- Guides four loose wires through a hollow robot joint and centres the parts on its output side. The joint turns ±175°; the wires twist inside and need a 12 mm free bore.
- Datum: output face of the bearing's inner ring, z = 0, positive toward the motor.
- Bearing ring: 20 mm bore, 16.5 mm wide. The tube is fixed in it and must stop at z = 0.
- Output flange: 22 mm bore, from z = -6 to 0, to be centred.
- Gear cup: 20 mm bore, from z = 16.5 to 19.5, to be centred.
- Motor shaft: 20 mm bore, turning at up to 3,000 rpm round the tube. Its plastic bush, at z = 99 to 105, can close to 17.98 mm when warm and must not grip.
- Encoder ring: 17 mm bore, 2.5 mm thick, from z = 105.5 to 108, fixed on the tube against a stop.
- Volume: 300 a year.

Everything here is concentric, so the tube is turned from drawn 6061 tube, with the seat and both pilots in one cut. It is 115 mm long with a 15 mm bore, and both mouths are chamfered for the wires.

From the output end the diameters step down, so each part slides on from its own side:

- 21.98 mm for 6 mm: centres the flange, and its shoulder stops against the bearing.
- 20.03 mm: a press fit in the bearing ring.
- 19.98 mm: centres the gear cup with 0.02 mm of play.
- 17.88 mm shank: keeps 0.1 mm in the warm bush, and clears the motor shaft by about 1 mm all round.
- 17.03 mm for the last 3.5 mm: a press seat for the encoder ring, with a shoulder at z = 105.5.

The shank's wall is 1.4 mm. That is enough, as the tube carries no joint torque.

The part in CadQuery (millimetres):

```python
"""Large wire tube. The brief's datum, the output face of the bearing's inner ring, lies at z = -57.5 here; +z points toward the motor."""

import cadquery as cq

TIGHT = 0.02
LEAD = 0.5  # lead-in chamfers

reach = 58
roller_bore, inner_w, flange_floor = 20, 16.5, 6
spline_z, spline_w, boss_h = -22, 10, 3
tube_d, tube_play, tube_bore, tube_end = 18, 0.12, 15, 17
ball_w, seal_w = 7, 4
stack, brake_h = 14, 14

nose = -reach + 1  # the housing's end, a slide ring away from the next link
inner_z = nose - 0.5  # the output bearing's inner ring stands proud of its outer one
boss_z = inner_z + inner_w
stub_d = roller_bore + 2
shank_d = tube_d - tube_play  # the wire tube in its acetal bush, which closes when pressed in and warm
front_z = spline_z + spline_w
seal_top = front_z + seal_w + 0.3
ball_z = seal_top + 1.2
ball_top = ball_z + ball_w
stack_z = ball_top + 3.5
stack_top = stack_z + stack
rear_ball_z = stack_top + 3
brake_z = rear_ball_z + ball_w + 3
encoder_z = brake_z + brake_h + 0.5
encoder_top = encoder_z + 5
recess_z = inner_z - flange_floor


def half_section(*points):
    """Half the section of a round piece, from corners (diameter, z) or (diameter, z, chamfer)."""
    flat, outline = [cq.Vector(p[0] / 2, p[1]) for p in points], []
    for k, (p, at) in enumerate(zip(points, flat)):
        if len(p) > 2:
            outline += [at + (to - at).normalized() * p[2] for to in (flat[k - 1], flat[(k + 1) % len(flat)])]
        else:
            outline.append(at)
    return cq.Workplane("XZ").polyline(outline).close()


stub, seat, pilot, end = stub_d - TIGHT, roller_bore + 1.5 * TIGHT, roller_bore - TIGHT, tube_end + 1.5 * TIGHT
shank, boss_top, shoulder, top = shank_d, boss_z + boss_h, encoder_top - 2.5, encoder_top + 1

result = half_section(
    (tube_bore, recess_z, 1), (stub, recess_z, LEAD), (stub, inner_z), (seat, inner_z), (seat, boss_z - 2), (pilot, boss_z - 1),
    (pilot, boss_top - 0.7), (shank, boss_top - 0.1), (shank, shoulder), (end, shoulder), (end, top, 0.3), (tube_bore, top, 0.3),
).revolve(360, (0, 0, 0), (0, 1, 0))
```
